Design the release handle of a plug-in network module. It folds up round the cord's socket; swung forward and down by 90 degrees, it frees the latch and becomes the pull. Sizes in mm from the pin's axis, y rearwards, z up.
- Pin 1.2 thick, in lugs with inner faces at x ±4.85 and outer at ±6.9. Lugs reach 1.2 forward and 1.1 up, with their top front edge rounded to radius 1.1.
- Socket face at y 1.7. The plug passes through: 11.9 wide, z 2.75 to 9.55, with its latch 6.3 wide above that.
- A latch tab 3 wide lies under the pin, its top 0.75 from the axis and rising 15 degrees to the rear. It must be pushed to 1.6 from the axis.
- Two fixed round nibs, radius 0.5, at x ±5.3, y 0.61, z 9.7 to 10.3, are there to hold it shut.
- Opens with under 10 N, pulls with 12.5 N; a plugged-in cord must block it.
- Neighbours at 14.25 pitch. 200,000 a year.

Handle, cam and detent fit in one zinc die casting, parted through its bore and barrel plated with copper and nickel. It is a U-frame 13.8 mm wide with an 11.9 mm opening, which leaves arms 0.95 mm thick.

The pads on top turn inwards but stay 7 mm apart, so the plug's latch passes between them. They overhang the plug's body, which blocks the swing after about 15 degrees.

Below, a barrel of 1.6 mm radius has a flat 0.75 mm from the axis, leaning 15 degrees to match the tab. Turning the barrel brings its full radius onto the tab. The sill's lower face is 1.2 mm above the pin, so at 90 degrees it meets the lugs' front and stops.

A pip inside each arm overlaps its nib by 0.1 mm. That springs the arm to about 200 MPa, near zinc's yield, so the width over the pips needs a tight tolerance.

The model, in FreeCAD:

```python
"""Bail. About its pin."""

import FreeCAD as App
import Part
from FreeCAD import Vector

PLAY = 0.15
FRONT = -21.5
FACE = -18
HEIGHT = 13.35
CHIN_R = 0.4
JACK_W = 11.9
HINGE_Y = -19.7
HINGE_Z = 1.6
BAIL_W, SILL_Z, ARM_NECK, ARM_R = 13.8, (2.8, 3.9), (1, 11.4), 0.5
GRIP_X, GRIP_L, GRIP_T = 3.5, 2, 1.35  # finger pads
BARREL_R, WEB_W, BLOCK_X, BLOCK_CHAMFER, ARCH_X, ARCH_R = 1.6, 2.2, 3.45, 0.9, 6.45, 1.7
EYE_X = 4.85
CAM_FLAT, CAM_SLOPE, TAB_W = 0.75, 15, 3  # the flat's distance from the pin, and its lean; the latch tab under it
PIN_D = 1.2
PIP_Y = -18.65
PIP_Z = (11.3, 11.9)
PIP_R = 0.5
PIP_H = 0.25
PIP_X = JACK_W / 2 - PIP_H + PIP_R
ORIGIN, X_AXIS = Vector(0, 0, 0), Vector(1, 0, 0)


def sides(x0, x1):
    """A span in x, and its mirror image."""
    return [(x0, x1), (-x1, -x0)]


def block(x, y, z):
    """A box over three spans."""
    return Part.makeBox(x[1] - x[0], y[1] - y[0], z[1] - z[0], Vector(x[0], y[0], z[0]))


def prism(x, points):
    """A profile in y and z, over a span in x."""
    corners = [Vector(x[0], y, z) for y, z in points]
    return Part.Face(Part.makePolygon(corners + corners[:1])).extrude(Vector(x[1] - x[0], 0, 0))


front, back, top = FRONT - HINGE_Y, FACE - PLAY - HINGE_Y, HEIGHT - HINGE_Z
sill, neck, barrel = [z - HINGE_Z for z in SILL_Z], (front + ARM_NECK[0], ARM_NECK[1] - HINGE_Z), EYE_X - PLAY
bore, cam = (PIN_D + PLAY) / 2, TAB_W / 2 + PLAY

# Frame: two arms with finger pads, on a sill
bail = prism(
    (-BAIL_W / 2, BAIL_W / 2),
    [(back, sill[0]), (back, top), (front, top), (front, top - GRIP_T), (front + ARM_NECK[0] / 2, top - GRIP_T),
     neck, (front, sill[1]), (front, sill[0])],
)
chin = [e for e in bail.Edges if e.CenterOfMass.isEqual(Vector(0, neck[0], neck[1]), 1e-5)]
bail = bail.makeFillet(CHIN_R, chin)
opening = block((-JACK_W / 2, JACK_W / 2), (-BAIL_W, BAIL_W), (sill[1], sill[1] + HEIGHT))
opening = opening.makeFillet(ARM_R, [e for e in opening.Edges if e.BoundBox.YLength > BAIL_W])
bail = bail.cut(opening)
for x in sides(GRIP_X, BAIL_W / 2):
    bail = bail.fuse(block(x, (front, front + GRIP_L), (top - GRIP_T, top)))

# A pip inside each arm clicks the bail shut; about 5 N on the pads frees it
pip = Part.makeCylinder(PIP_R, PIP_Z[1] - PIP_Z[0], Vector(PIP_X, PIP_Y - HINGE_Y, PIP_Z[0] - HINGE_Z))
pip = pip.common(opening)
bail = bail.fuse(pip).fuse(pip.mirror(ORIGIN, X_AXIS))

# A barrel between the lugs, with a chamfered block at each end
web = block((-barrel, barrel), (-WEB_W / 2, WEB_W / 2), (0, sill[0]))
bail = bail.fuse(Part.makeCylinder(BARREL_R, 2 * barrel, Vector(-barrel, 0, 0), X_AXIS).fuse(web))
for x in sides(BLOCK_X, barrel):
    end = prism(x, [
        (0, -BARREL_R), (front + BLOCK_CHAMFER, -BARREL_R), (front, -BARREL_R + BLOCK_CHAMFER),
        (front, sill[0] - BLOCK_CHAMFER), (front + BLOCK_CHAMFER, sill[0]), (0, sill[0]),
    ])
    bail = bail.fuse(end)

# Cam: the latch tab lies under this flat; the barrel's round pushes the tab down
flat = block((-cam, cam), (-BARREL_R, BARREL_R), (-CAM_FLAT - BARREL_R, -CAM_FLAT))
flat.rotate(ORIGIN, X_AXIS, CAM_SLOPE)
bail = bail.cut(flat)

# The pin's bore, open through the flat
bail = bail.cut(Part.makeCylinder(bore, 2 * barrel, Vector(-barrel, 0, 0), X_AXIS))
bail = bail.cut(block((-cam, cam), (-bore, bore), (-BARREL_R, 0)))

# The arms arch over the base's lugs
arch = Part.makeCylinder(ARCH_R, BAIL_W, Vector(-ARCH_X, 0, 0), Vector(-1, 0, 0))
bail = bail.cut(arch).cut(arch.mirror(ORIGIN, X_AXIS))

result = bail.removeSplitter()
Part.show(result)
```
